A pool hose has to turn on its cleaner, and this ring is the bearing. Take its lower face, away from the hose, as z = 0, in mm.

It runs in an ASA bore of 36.0 at z 0 and 35.6 at z 19. A fixed lip with a 30.7 bore starts at z 19.7; below z 0 is a flat polypropylene washer.

It must stay on the hose spigot, which is pushed in from above. The spigot has springy fingers 28.6 across, with hooks 30.4 across whose square backs face the hose at z 3.1, and a 30 mm shoulder that comes down to z 19.1.

The hose pulls outward with 50 N; suction presses inward with about 30 N. It turns slowly, wetted only by chlorinated pool water with fine sand. 30,000 a year.

Water is the only lubricant and chlorine rules out acetal, so the ring is moulded in HDPE, which slides well on ASA and polypropylene.

It is 19.1 mm long, so it fills the space under the spigot's shoulder and leaves 0.6 mm of end play to the lip. The outside starts at 35.5 mm and tapers with the housing's bore, which keeps 0.25 mm of play along the whole length and gives the mould its draft.

The bore is 28.8 mm at its waist. The hooks bend in by 0.8 mm to pass it, then spring out behind a step at z 3.4. That is 0.3 mm beyond their backs, so they are sure to click.

The upper face takes the 50 N against the lip on about 190 mm², or 0.3 MPa. The lower face presses on the washer and seals there. The two cores meet in the waist, where the bore is smallest.

CAD program (FreeCAD, mm):

```python
"""Bearing ring."""

import FreeCAD as App
import Part
from FreeCAD import Vector
from math import radians, tan

CORE_DRAFT = 0.6
SLIP = 0.1  # play on each side of a seat that only locates
EASE = 0.3  # lead-in on small bores and pins
NECK_AT = 338
STUB_L = 13
NECK_L = 36.5
NECK_BORE = 36
NECK_LIP_T = 2.8
RUNNING_PLAY = 0.25
END_PLAY = 0.6
SEAT_D = 28.6
SEAT_BEAD = 0.9
SEAT_BEAD_L = 2.6
SEAT_SHORT = 0.5
CATCH_PLAY = 0.3  # room past the fingers' hooks, so that they click behind the ring's step
WASHER_T = 1
WASHER_AT = NECK_AT + STUB_L
RING_FOOT_AT = WASHER_AT + WASHER_T
RING_L = NECK_AT + NECK_L - NECK_LIP_T - END_PLAY - RING_FOOT_AT


def slope(angle):
    return tan(radians(angle))


def turned(points):
    """A closed outline of radii and heights, to be revolved."""
    corners = [Vector(radius, 0, height) for radius, height in points]
    return Part.Face(Part.makePolygon(corners + corners[:1]))


CATCH_Z = SEAT_SHORT + SEAT_BEAD_L + CATCH_PLAY
RING_WAIST = 0.6 * RING_L


def make_bearing_ring():
    """Snaps over the spigot's hooks, runs in the neck and takes the thrust both ways."""
    inner, relief, outer = SEAT_D / 2 + SLIP, SEAT_D / 2 + SEAT_BEAD + SLIP, NECK_BORE / 2 - RUNNING_PLAY
    taper = RING_L * slope(CORE_DRAFT)
    outline = turned([
        (relief + SLIP / 2, 0), (outer, 0), (outer - taper, RING_L - EASE), (outer - taper - EASE, RING_L),
        (inner + EASE, RING_L), (inner + SLIP, RING_L - EASE), (inner, RING_WAIST), (inner + (RING_WAIST - CATCH_Z) * slope(CORE_DRAFT), CATCH_Z), (relief, CATCH_Z),
    ])
    return outline.revolve(Vector(0, 0, 0), Vector(0, 0, 1), 360)


result = make_bearing_ring()
Part.show(result)
```
